- Fixed ring gear of a planetary drive for a walking robot's hip and knee. It also joins the drive's two housings.
- Planets: three, on a 33.75 mm radius; 63 teeth, module 0.9, 20 degrees, profile shift -0.4, 10 wide. The sun has 12 teeth.
- Datum: the front housing's rim, z = 0. The rear housing's rim is at z = -8. Both are 144 across, with mouths bored 130.05.
- The planets run from z = 0.8 to -9.2.
- M3 screws pass from the front housing to the rear one, eight on 136.
- Peak torque on the ring: 170 N m. Shocks at every footfall.
- Grease inside, snow outside.
- 200 a year.

The tooth count follows from the train: 12 + 2 × 63 = 138. At peak each planet pushes with 170 / 0.0621 / 3 = 910 N, moderate for teeth of this width. I therefore cut the ring from tempered 42CrMo4 and do not harden it afterwards, since a thin ring would go out of round in the quench. The blank is turned, the teeth are broached right through, and the outside is blackened.

The teeth are 11 wide, from z = 1.5 to -9.5, and cover the planets at both ends. The same 11 mm gives each housing a spigot, 130 across and 1.5 long, so the ring lines up the front bearing with the motor behind it. Between the spigots an 8 mm rim comes out to 144, flush with both housings, and holds the screw holes. Behind the tooth roots the spigots are about 2 mm thick and the rim 9, so the rim carries the load.

Bare metal faces would not seal the joints to the two housings, and too little would keep the ring from turning. The screws stand in 3.4 holes, so only friction would hold it: with class 8.8 screws at 2.2 kN each, 8 × 2200 × 0.15 × 0.068 = 180 N m. The front joint must carry the ring's 170 and the motor's 15, with the footfalls on top. Both rim faces are therefore wiped free of oil and get a thin coat of anaerobic flange sealant, with its activator, when the drive is put together. It keeps the grease in and the snow out, and over 2500 mm² even 2 MPa of shear strength adds 2 × 2500 × 0.068 = 340 N m. That makes 520 against the 185 at peak, and leaves the rest for the footfalls. Blackening alone would also let the rim rust in snow, so its outside gets a coat of epoxy paint, chamfers included. The rim faces are masked meanwhile, so that the sealant grips steel.

The part in CadQuery (millimetres):

```python
"""Large ring gear. The front housing's rim, z = 0 in the brief, lies at z = -11.5 here."""

import math
import cadquery as cq

LEAD_IN = 0.4
CLEARANCE = {2: 2.4, 2.5: 2.9, 3: 3.4, 4: 4.5, 5: 5.5, 6: 6.6, 8: 9}
RING_TEETH = 138
SHIFT = 0.4
BACKLASH = 0.05
GEAR_FACE = -10
SPIGOT = 1.5
CASE_SCREWS = 8

module = 0.9
needle = (10, 14, 10)
motor_od = 130
od, case_pcd = motor_od + 14, motor_od + 6
gear_end = GEAR_FACE - needle[2] - 1


def polar(radius, angle):
    return radius * math.cos(math.radians(angle)), radius * math.sin(math.radians(angle))


def gear_flanks(module, teeth, shift, thinner, addendum, dedendum):
    """For each tooth, the points of its rising and of its falling flank: an involute of 20 degrees."""
    pitch, pressure = module * teeth / 2, math.radians(20)
    base, root, tip = pitch * math.cos(pressure), pitch + module * (shift - dedendum), pitch + module * (shift + addendum)
    thick = module * (math.pi / 2 + 2 * shift * math.tan(pressure)) - thinner

    def half_angle(r):
        roll = math.acos(base / r)
        return math.degrees(thick / (2 * pitch) + math.tan(pressure) - pressure - math.tan(roll) + roll)

    radii = [root, (root + tip) / 2, tip]
    return [[polar(r, 360 * k / teeth + way * half_angle(r)) for r in radii[::-way]] for k in range(teeth) for way in (-1, 1)]


def gear(z, height, flanks):
    outline = cq.Workplane("XY", origin=(0, 0, z)).moveTo(*flanks[0][0])
    for k, (start, middle, end) in enumerate(flanks):
        if k:
            outline = outline.lineTo(*start)
        outline = outline.threePointArc(middle, end)
    return outline.close().extrude(height)


def ring_blank():
    """Flange sealant joins both rim faces to the housings, so only the rim's outside is painted."""
    front, rear = GEAR_FACE - SPIGOT, gear_end + SPIGOT
    spigots = (
        cq.Workplane("XY", origin=(0, 0, gear_end))
        .circle(motor_od / 2)
        .extrude(GEAR_FACE - gear_end)
        .faces("|Z").edges().chamfer(LEAD_IN)
    )
    rim = (
        cq.Workplane("XY", origin=(0, 0, rear))
        .circle(od / 2)
        .extrude(front - rear)
        .faces("|Z").edges().chamfer(LEAD_IN)
    )
    screws = (
        cq.Workplane("XY", origin=(0, 0, rear))
        .polarArray(case_pcd / 2, 180 / CASE_SCREWS, 360, CASE_SCREWS)
        .circle(CLEARANCE[3] / 2)
        .extrude(front - rear)
    )
    return rim.union(spigots).cut(screws)


ring_flanks = gear_flanks(module, RING_TEETH, -SHIFT, -BACKLASH, 1.25, 0.7)

result = ring_blank().cut(gear(gear_end, GEAR_FACE - gear_end, ring_flanks))
```
